Design the outer half of a toy robot's left leg, hip to ankle, with no knee joint. It meets the inner half at an upright fore-and-aft plane; depths are from that plane, other positions from the hip axis. A 6 mm steel hip pin ends 12 mm deep. A 4 mm steel peg, 8 mm ahead of it, ends 10 mm deep. A link 3.6 mm thick at its ends and 9 mm between them, centred on the plane, hangs from a stud 18 mm ahead and must not slip off it. The foot swings 10° each way on a 3 mm pin 122 mm below the hip; the pin ends 27.5 mm deep and the foot's bosses end at 24.3 mm. A trim disc of 19 mm, cut off flat 5.9 mm below its centre, with a 2.9 mm peg sits at the knee, 14 mm ahead and 47 mm down. A trim strap with a 19.8 mm socket covers the ankle, centred 5 mm behind the pin. One leg may carry the whole robot, 14 N. We need 100,000 a year.

Every pin runs square to the joint plane, so one ABS moulding pulled that way cores all the bores, and hip and ankle keep their distance within a single piece.

The wall is 3 mm, since this is a long lever. The hip pin sits in a 10 mm boss with a blind bore, 6.1 mm at its bottom and slightly wider at the mouth for draft. The peg has its own blind bore of 4.05 mm. A third boss stops 0.2 mm short of the link and keeps it on its stud.

At the ankle an ear from 24.6 to 28.5 mm deep clears the foot by 0.3 mm. Its round outside, 19.6 mm across, locates the strap. Half of 14 N on 3 × 2.9 mm of pin is 0.8 MPa.

The knee has a flat recess with a 3 mm hole for the disc. Six posts take 2.6 mm screws from the inner side, so none show outside. Each has a short spigot that locates the other half.

CAD program (CadQuery, mm):

```python
"""Left leg outer.

x is the depth from the joint plane, -y is ahead, and z is the height above the floor; the hip axis lies at y = 10, z = 159.
"""

import math
import cadquery as cq

LEG_WALL = 3  # the legs are the longest levers
DRAFT = 1.0
ARC = "arc"  # marks the middle point of an arc in an outline
LEG_X = 38
HIP = (10, 159)  # y, z
ANKLE = (HIP[0], 37)  # plumb under the hip, so that both feet stay on the floor through a stride
ANKLE_DISC = (15, ANKLE[1])
THIGH_EDGE = [(0, 116), (-13, 112), (-22, 114), (-25.5, 124), (-26.5, 143), (-25, 162), (-17, 177), (0, 184), (16, 178), (24, 163), (26, 145), (24.5, 130), (16, 121)]
THIGH_OUTER = [(0, -26, 26, 112, 183), (9, -25.2, 25, 113, 181.5), (16, -22.8, 22.5, 117.5, 179), (21, -18, 18, 122, 175), (24, -11, 11.5, 128, 168)]
HIP_PADS = [([(-11, 139, 4), (11, 139, 4), (11, 177, 9), (-11, 177, 9)], 24.8), ([(-5, 140, 3), (4, 140, 3), (4, 168, 3), (-5, 168, 3)], 27)]  # outline, how far out
THIGH_STEPS = (157, 164)
KNEE_EDGE = [(-19, 98), (-19, 128), (15, 128), (15, 98)]
KNEE_HALF = 14.5
KNEE_DISC, KNEE_DISC_D = (-4, 112), 19
KNEE_GUARD = [(-16, 118), (-28, 116), (-34, 109), (-31, 90), (-16, 89)]
SHIN_ROWS = [(22, -33, 44, 27.5, 2.6, 2.6), (42, -30, 41, 27.3, 2.6, 2.6), (60, -26.5, 34, 26.3, 2.5, 2.3), (85, -26, 26.5, 24.8, 2.6, 2.2), (110, -24.5, 18.5, 21.5, 2.7, 2.4)]
SHIN_TOP = 106
SHIN_HEM = [(-40, 50.5), (-14, 44, ARC), (8, 36), (22, 36), (34, 41), (50, 45)]
EAR_IN = 24.6
EAR_OUT = 28.5
SCREW_D, POST_D = 2.6, 5.6
THIGH_SCREWS, SHIN_SCREWS = [(-17.5, 148), (18, 143)], [(10, 96), (-17.5, 96), (-17.5, 60), (24, 58)]
LEG_SCREWS = THIGH_SCREWS + SHIN_SCREWS
CRANK, PEG_REACH = 18, 8  # the link's pins lie so far before hip and ankle, and the legs' pegs so far before the hip
HIP_PIN_D, HIP_PIN_LENGTH, ANKLE_PIN_D, LINK_HALF = 6, 100, 3, 1.8
ROCKER_PIN_D = 4
PEG_LENGTH = 40
PEG_TIP = 8


def rect(a0, a1, b0, b1):
    return [(a0, b0), (a1, b0), (a1, b1), (a0, b1)]


def face(wire):
    return cq.Face.makeFromWires(wire)


def solid(faces):
    return cq.Solid.makeSolid(cq.Shell.makeShell(faces))


def outline(nodes, x, inset=0.0):
    """The edges of a closed sketch, set in by inset. A node is a corner (a, b), a rounded one (a, b, r) or the middle of an arc (a, b, ARC)."""
    n, pts = len(nodes), [complex(*p[:2]) for p in nodes]
    mark = [p[2] if len(p) > 2 else 0 for p in nodes]
    hand = math.copysign(1, sum((pts[k - 1].conjugate() * pts[k]).imag for k in range(n)))
    unit = lambda v: v / abs(v)

    def heading(k, step):
        p, q, r = (pts[(k + i * step) % n] for i in range(3))
        if mark[k] == ARC:
            return unit((pts[(k + 1) % n] - pts[k]) * (pts[k] - pts[k - 1]) / (pts[(k + 1) % n] - pts[k - 1]))
        return step * unit((q - p) * (r - p) / (r - q) if mark[(k + step) % n] == ARC else q - p)

    ways = [(heading(k, -1), heading(k, 1)) for k in range(n)]
    moved = [p + inset * hand * 1j * (u + v) / max(1 + (u.conjugate() * v).real, 0.2) for p, (u, v) in zip(pts, ways)]
    path = []
    for p, m, (u, v) in zip(moved, mark, ways):
        if m and m != ARC:
            turn = math.atan2((v / u).imag, (v / u).real)
            r = max(m - inset * hand * math.copysign(1, turn), 0.3)
            reach = r * math.tan(abs(turn) / 2)
            path += [(p - u * reach, 0), (p + unit(v - u) * (r / math.cos(turn / 2) - r), ARC), (p + v * reach, 0)]
        else:
            path.append((p, m))

    def at(k):
        p = path[k % len(path)][0]
        return cq.Vector(x, p.real, p.imag)

    edges = []
    for k in range(len(path)):
        if path[k][1]:
            continue
        if path[(k + 1) % len(path)][1]:
            edges.append(cq.Edge.makeThreePointArc(at(k), at(k + 1), at(k + 2)))
        else:
            edges.append(cq.Edge.makeLine(at(k), at(k + 1)))
    return edges


def ruled(*sketches):
    """A ruled loft whose flat sides are true planes."""
    faces = [face(cq.Wire.assembleEdges(sketches[0])), face(cq.Wire.assembleEdges(sketches[-1]))]
    for low, high in zip(sketches, sketches[1:]):
        for e, f in zip(low, high):
            p, q, r, s = e.startPoint(), e.endPoint(), f.endPoint(), f.startPoint()
            flat = e.geomType() == "LINE" and abs((q - p).cross(s - p).normalized().dot(r - p)) < 1e-8
            faces.append(face(cq.Wire.makePolygon([p, q, r, s], close=True)) if flat else cq.Face.makeRuledSurface(e, f))
    return solid(faces)


def prism(nodes, start, end, draft=DRAFT, inset=0.0, bevel=0.0):
    """An extrusion that narrows from start to end by its draft, and may end in a bevel."""
    lean = inset + (end - start - bevel) * math.tan(math.radians(draft))
    levels = [(start, inset), (end - bevel, lean)]
    if bevel:
        levels.append((end, lean + bevel))
    return ruled(*(outline(nodes, x, i) for x, i in levels))


def brick(x0, x1, y0, y1, z0, z1):
    return cq.Solid.makeBox(x1 - x0, y1 - y0, z1 - z0, cq.Vector(x0, y0, z0))


def turned(at, *steps):
    """A revolve through (height, diameter)."""
    section = [(steps[0][0], 0), *((h, d / 2) for h, d in steps), (steps[-1][0], 0)]
    return cq.Workplane("XZ", origin=(0, *at)).polyline(section).close().revolve(360, (0, 0), (1, 0)).solids().val()


def peg(at, d, tip, root, draft=0.6):
    """A round post or cored hole, d across at its tip and wider at its root."""
    return turned(at, (tip, d), (root, d + 2 * abs(root - tip) * math.tan(math.radians(draft))))


def even(rows, count):
    """Rows at even steps, on curves that pass through the given ones and never overshoot them."""
    steps = [math.hypot(b[0] - a[0], max(abs(v - u) for u, v in zip(a[1:], b[1:]))) for a, b in zip(rows, rows[1:])]
    rates = [[(v - u) / h for u, v in zip(a, b)] for a, b, h in zip(rows, rows[1:], steps)]
    slopes = [rates[0], *([2 * p * q / (p + q) if p * q > 0 else 0 for p, q in zip(a, b)] for a, b in zip(rates, rates[1:])), rates[-1]]
    out = []
    for i in range(count):
        s, k = i * sum(steps) / (count - 1), 0
        while k < len(steps) - 1 and s > steps[k]:
            s, k = s - steps[k], k + 1
        t, h = s / steps[k], steps[k]
        out.append([(1 + 2 * t) * (1 - t) ** 2 * a + t * (1 - t) ** 2 * h * p + t * t * (3 - 2 * t) * b + t * t * (t - 1) * h * q for a, b, p, q in zip(rows[k], rows[k + 1], slopes[k], slopes[k + 1])])
    return out


def leaning(rows, k, i):
    a, b = rows[max(k - 1, 0)], rows[min(k + 1, len(rows) - 1)]
    return (b[i] - a[i]) / (b[0] - a[0])


def running(lengths):
    """The running total, from 0."""
    out = [0]
    for length in lengths:
        out.append(out[-1] + length)
    return out


def hull(rows, wall=0.0):
    """Half of a smooth upright body, on one side of the seam; wall sets it in, or out if negative."""
    rows, wires = even(rows, 8), []
    for k, (z, a0, a1, depth, *powers) in enumerate(rows):
        a0, a1, depth = (v + way * wall * math.hypot(1, leaning(rows, k, i)) for i, v, way in ((1, a0, 1), (2, a1, -1), (3, depth, -1)))
        depth = max(depth, 1)
        lean = 0.035 * depth
        fine = []
        for j in range(201):
            t = j * math.pi / 200
            full = 2 / powers[-1 if t < math.pi / 2 else 0]
            rise = math.sin(t) ** full if 0 < j < 200 else 0
            y = (a0 + a1) / 2 + ((a1 - a0) / 2 - lean * rise) * math.copysign(abs(math.cos(t)) ** full, math.cos(t))
            fine.append(cq.Vector(depth * rise, y, z))
        run = running((b - a).Length for a, b in zip(fine, fine[1:]))
        points = [fine[0]]
        for j in range(1, 12):
            s = run[-1] * j / 12
            i = max(i for i in range(200) if run[i] <= s)
            points.append(fine[i] + (fine[i + 1] - fine[i]) * ((s - run[i]) / (run[i + 1] - run[i])))
        points.append(fine[-1])
        slant = 0.035 + max(0, 1 - 3 * depth / (a1 - a0))
        ways = [cq.Vector(way, -slant, 0).normalized() * (run[-1] / 12) for way in (1, -1)]
        curve = cq.Edge.makeSpline(points, tangents=ways, parameters=list(range(13)), scale=False)
        wires.append(cq.Wire.assembleEdges([curve, cq.Edge.makeLine(fine[-1], fine[0])]))
    flank, seam = cq.Solid.makeLoft(wires).Faces()[:2]
    return solid([flank, face(seam.outerWire()), face(wires[0]), face(wires[-1])])


def pillow(edge, rows, wall=0.0):
    """A cushion that rises from the seam: one smooth outline in ever smaller boxes."""
    (a0, a1), (b0, b1) = ((min(v), max(v)) for v in zip(*edge))
    run = running(math.dist(p, q) for p, q in zip(edge, edge[1:] + edge[:1]))
    rows, wires = even(rows, 6), []
    for k, (h, p0, p1, q0, q1) in enumerate(rows):
        slope = math.atan(sum(abs(leaning(rows, k, i)) for i in range(1, 5)) / 4)
        h, w = h - wall * (1 if k == len(rows) - 1 else math.sin(slope) * (k > 0)), wall * math.cos(slope)
        points = [cq.Vector(h, p0 + w + (a - a0) / (a1 - a0) * (p1 - p0 - 2 * w), q0 + w + (b - b0) / (b1 - b0) * (q1 - q0 - 2 * w)) for a, b in edge]
        wires.append(cq.Wire.assembleEdges([cq.Edge.makeSpline(points, periodic=True, parameters=run)]))
    return cq.Solid.makeLoft(wires)


def one(shape):
    """The main solid of a boolean's result."""
    return max(shape.Solids(), key=lambda s: s.Volume())


def within(shape, other):
    return one(shape.intersect(other))


def posts(spots):
    """Bosses which take the screws' threads."""
    return [peg(at, POST_D, -1, 70) for at in spots]


def pilot(at, mouth, end):
    """A cored hole of 0.8 d for a thread-forming screw, with a lead-in."""
    d = 0.8 * SCREW_D
    return turned(at, (mouth - 0.2, d + 0.7), (mouth + 0.3, d), (end, d - 0.021 * (end - mouth)))


def tap_posts(body, skin, spots):
    """A spigot on each post, and its pilot, cored down to the wall or to 16 deep, whichever comes first."""

    def far(at):
        line = cq.Edge.makeLine(cq.Vector(1, *at), cq.Vector(60, *at))
        return max(v.X for v in line.intersect(skin).Vertices())

    spigots = [turned(at, (0.5, POST_D - 1), (-0.7, POST_D - 1), (-1, POST_D - 1.5)) for at in spots]
    pilots = [pilot(at, -1, min(far(at) - 3.2, 16)) for at in spots]
    return body.fuse(*spigots).clean().cut(*pilots).clean()


LINK_TOP = (HIP[0] - CRANK, HIP[1])
LEG_PEG = (HIP[0] - PEG_REACH, HIP[1])


def thigh(wall=0.0):
    return pillow(THIGH_EDGE, THIGH_OUTER, wall)


def shin(wall=0.0):
    return hull(SHIN_ROWS, wall)


def leg_skin(wall=0.0):
    hem = [(y, z - wall * 3, *m) for y, z, *m in SHIN_HEM]
    knee = prism(KNEE_EDGE, 0, KNEE_HALF - wall, 2, wall, 2)
    calf = within(shin(wall), prism([*hem, (50, SHIN_TOP), (-40, SHIN_TOP)], -1, 32, DRAFT, wall))
    guard = prism(KNEE_GUARD, 0, 8.3 - wall, 3, wall, 1)
    return one(thigh(wall).fuse(knee, calf, guard))


def leg_half(skin, *inside):
    """One moulding from hip to ankle."""
    plate = within(thigh(-1.3), prism(rect(-34, -12, 121, 164), 0, 19, 2))
    calf = within(shin(-1), prism([(17, 60), (48, 60), (48, 92), (27, 91), (19.5, 80, ARC)], 0, 30))
    gill_skin, step_skin = shin(-1.9), thigh(-0.6)
    gills = [within(gill_skin, prism(rect(24, 45, z - 1, z + 1), 0, 9, 2)) for z in (68, 73, 78)]
    button = (
        cq.Workplane("XY", origin=(0, 0, 143))
        .polyline([(0, 24.5), (13 / 2, 24.5), (12 / 2, 27.2), (10 / 2, 28.2), (0, 28.2)])
        .close()
        .revolve(360, (0, 0), (0, 1))
        .solids()
        .val()
    )
    button = within(button, prism(rect(20, 27.9, 130, 155), 0, 9))
    pads = [prism(edge, 14, out, 3, 0, 0.6) for edge, out in HIP_PADS]
    steps = [within(step_skin, prism(rect(14, 34, z - 0.8, z + 0.8), 0, 15, 2)) for z in THIGH_STEPS]
    body = skin.fuse(plate, calf, button, *pads).clean()
    body = body.fuse(*gills, *steps).clean()

    room = one(leg_skin(LEG_WALL).fuse(prism(HIP_PADS[0][0], 13, HIP_PADS[0][1] - LEG_WALL, 3, LEG_WALL + 0.3)))
    knee_wall = peg(KNEE_DISC, KNEE_DISC_D + 5, KNEE_HALF - LEG_WALL + 0.3, 40).cut(brick(-50, 50, -40, 40, 90, SHIN_TOP - 1))
    room = room.cut(knee_wall, brick(EAR_IN, 40, -40, 50, 20, 90), *inside)
    body = body.cut(room).clean()

    body = body.fuse(peg(ANKLE_DISC, 19.6, EAR_OUT, EAR_IN, 2)).clean()
    body = body.cut(peg(ANKLE_DISC, 20.6, EAR_IN, 20, 2)).clean()
    knee_seat = peg(KNEE_DISC, KNEE_DISC_D + 1, KNEE_HALF, 40).cut(brick(-50, 50, -40, 40, 90, SHIN_TOP + 0.02))
    ankle_hole = turned(ANKLE, (23, ANKLE_PIN_D + 0.05), (30, ANKLE_PIN_D + 0.05))
    body = body.cut(knee_seat, ankle_hole).clean()
    return body.cut(peg(KNEE_DISC, 3, KNEE_HALF - 4, KNEE_HALF + 1)).clean()


def make_left_leg_outer():
    skin = leg_skin()
    body = leg_half(skin, *posts(LEG_SCREWS), peg(HIP, HIP_PIN_D + 4, 0.5, 40), peg(LINK_TOP, 7.4, LINK_HALF + 0.2, 40), peg(LEG_PEG, 7.4, 0.5, 40))
    body = tap_posts(body, skin, LEG_SCREWS)
    body = body.cut(peg(LEG_PEG, ROCKER_PIN_D + 0.05, PEG_TIP + PEG_LENGTH - LEG_X + 0.1, 0, 0.55), peg(LEG_PEG, 3, 20.5, 9)).clean()
    body = body.cut(peg(HIP, HIP_PIN_D + 0.1, HIP_PIN_LENGTH / 2 - LEG_X + 0.1, 0, 0.55), peg(HIP, 4.2, 19.5, 7), peg(LINK_TOP, 3.4, 20, LINK_HALF)).clean()
    return cq.Workplane(obj=body)


result = make_left_leg_outer()
```
